When a hoist's motor starts, this magnet body must pull a steel armature back against three springs and free the brake. Zero is its pole face, on the shaft's axis.

The armature is a plate 104 across with a 30 bore, 0.4 mm away. The springs are 10 across and 96 N each. They sit at radius 43.3, midway between three M6 studs at radius 58, and are 20 long when the armature is away. The studs carry the body; nuts on both sides of it set the gap, and must be reached with a spanner.

The coil comes potted in a cup 26 high, 40.8 inside and 71.2 outside at its floor. With its draft it is 40.3 inside and 71.7 outside at the open end, which lies toward the pole face. Its leads leave backward in a 6.8 sleeve, 28 from the axis. The shaft, 12 across with a 16 circlip, ends level with the pole face.

Opposite one stud, a nut 32 across travels past on an axis 72 away. Dry air; 12,000 a year.

Flux needs solid soft iron, so the body is S235, forged with its three lobes, then turned, milled and zinc plated.

A groove from 40 to 72 across, 27 deep, takes the cup and leaves an inner and an outer pole. The bore is 22, so the inner pole has 877 mm², but the armature's own 30 bore leaves only 550 mm² of it faced. Pulling 290 N takes about 1.1 T there, still below what mild steel carries. The back is 9 thick.

- Spring pockets are 11 across and 19.6 deep: the springs' 20, less the gap of 0.4.
- The lobes are flanges at the back, milled to 6 thick under the nuts, with 6.6 holes. The gap nuts so lie beside the body, open to a spanner.
- An 8 mm hole lets the leads' sleeve out.
- The outside grows with the forging's draft to a radius of 54 at the back. The travelling nut comes to 72 - 16 = 56, so 2 mm remain.

The model, in build123d:

```python
"""Brake magnet."""

import math
from collections import namedtuple
from build123d import *

HALF_WIDTH, HALF_HEIGHT, FLANK_R, CORNER_R = 140, 99, 110, 50
RIB = 3.4
ROOM_R = 2.3
FORGE_DRAFT, FORGE_STOCK = 5, 1.2
BRAKE_D = 104
BRAKE_GAP = 0.4
MAGNET_H, MAGNET_FLANGE, COIL_BORE, COIL_D, COIL_DEPTH = 36, 6, 40, 72, 27
SPRING_D = 10
STUD_R = 58
SPRING_R = 43.3
SPRING_LENGTH = 20
CLEAR = {3: 3.4, 4: 4.5, 5: 5.5, 6: 6.6, 8: 9}
ADD, CUT, KEEP = Mode.ADD, Mode.SUBTRACT, Mode.INTERSECT
Holes = namedtuple("Holes", "d spots start end on", defaults=[Plane.XY])


def polar(r, angle, about=(0, 0)):
    return about[0] + r * math.cos(math.radians(angle)), about[1] + r * math.sin(math.radians(angle))


def around(r, count, start=0, about=(0, 0)):
    return [polar(r, start + 360 * k / count, about) for k in range(count)]


STUDS = around(STUD_R, 3)
BRAKE_SPRINGS = around(SPRING_R, 3, 60)


def disc(d, *spots):
    with BuildSketch() as sketch:
        with Locations(*(spots or [(0, 0)])):
            Circle(d / 2)
    return sketch.sketch


def polygon(points, r=0):
    """Corners (x, y) with the radius r, or (x, y, radius)."""
    with BuildSketch() as sketch:
        Polygon(*[p[:2] for p in points], align=None)
        for x, y, radius in ((*p, r)[:3] for p in points):
            if radius:
                fillet(sketch.vertices().sort_by_distance((x, y))[0], radius)
    return sketch.sketch


def bar(start, end, width=RIB):
    """A stripe with round ends about two places."""
    with BuildSketch() as sketch:
        SlotCenterPoint((Vector(start) + Vector(end)) / 2, end, width)
    return sketch.sketch


def rooms(whole, *walls, r=ROOM_R):
    """What the walls leave of a sketch, with rounded corners."""
    with BuildSketch() as left:
        add(whole)
        for wall in walls:
            add(wall, mode=CUT)
    rounded = []
    for face in left.faces():
        edges = face.outer_wire().order_edges()
        corners = [b @ 0 for a, b in zip([edges[-1], *edges], edges) if (a % 1).cross(b % 0).length > 0.01]
        rounded.append(face.fillet_2d(r, [face.vertices().sort_by_distance(corner)[0] for corner in corners]))
    return Sketch(rounded)


def outline(inset=0):
    """The section of the hoist's body: flat top and bottom, round flanks, blended corners. Here it only has to be wider than the magnet."""
    flank_y, corner_z = HALF_WIDTH - FLANK_R, HALF_HEIGHT - CORNER_R
    angle = math.degrees(math.asin(corner_z / (FLANK_R - CORNER_R)))
    corner = polar(FLANK_R - CORNER_R, angle, (flank_y, 0))
    blend = [polar(CORNER_R - inset, a, corner) for a in (angle, (angle + 90) / 2, 90)]
    with BuildSketch() as sketch:
        with BuildLine():
            for s in (1, -1):
                upper, lower = [(s * y, s * z) for y, z in blend], [(s * y, -s * z) for y, z in blend]
                ThreePointArc(*lower[::-1])
                ThreePointArc(lower[0], (s * (HALF_WIDTH - inset), 0), upper[0])
                ThreePointArc(*upper)
                Line(upper[2], (-upper[2][0], upper[2][1]))
        make_face()
    return sketch.sketch


def prism(sketch, start, end, mode=ADD, draft=0, on=Plane.XY):
    """Extrudes a sketch from start to end; with draft it narrows on the way."""
    faces = [face if face.normal_at().Z > 0 else -face for face in sketch.faces()]
    body = extrude(faces, abs(end - start), taper=draft, mode=Mode.PRIVATE)
    if end < start:
        body = body.mirror(Plane.XY)
    add(body.moved(on.offset(start).location), mode=mode)


def turned(points, mode=ADD, spots=((0, 0),), on=Plane.XY):
    """Revolves a profile of (radius, z) about Z, or about each of some places."""
    body = revolve(Plane.XZ * polygon(points), Axis.Z, mode=Mode.PRIVATE)
    add([body.moved(on.location * Pos(spot)) for spot in spots], mode=mode)


def bored(*sets):
    """Builds round holes, as metal to be taken away."""
    for d, spots, start, end, on in sets:
        prism(disc(d, *spots), start, end, on=on)


def faced(*levels):
    """Cuts the forging back to two levels."""
    prism(outline(-10), *levels, KEEP)


def lobed():
    """A round with a lobe for each stud."""
    return rooms(disc(BRAKE_D + 2) + [bar((0, 0), spot, 18) for spot in STUDS], r=4)


MAGNET = dict(
    bore=Holes(22, [(0, 0)], 0, -MAGNET_H),
    springs=Holes(SPRING_D + 1, BRAKE_SPRINGS, 0, BRAKE_GAP - SPRING_LENGTH),
    leads=Holes(8, [(0, -28)], -COIL_DEPTH, -MAGNET_H),
    seats=Holes(14, STUDS, 0, MAGNET_FLANGE - MAGNET_H),
    studs=Holes(CLEAR[6], STUDS, MAGNET_FLANGE - MAGNET_H, -MAGNET_H),
)


def magnet_forging():
    foot, flange, r = -MAGNET_H - FORGE_STOCK, MAGNET["seats"].end + FORGE_STOCK, BRAKE_D / 2
    with BuildPart() as part:
        prism(lobed(), foot, flange, draft=FORGE_DRAFT)
        turned([(0, foot), (r + 2, foot), (r - 1.4, FORGE_STOCK, 2), (0, FORGE_STOCK)])
    return part.part


with BuildPart() as part:
    add(magnet_forging())
    faced(0, -MAGNET_H)
    prism(disc(COIL_D) - disc(COIL_BORE), 0, -COIL_DEPTH, CUT)
    with BuildPart(mode=CUT):
        bored(*MAGNET.values())

result = part.part
```
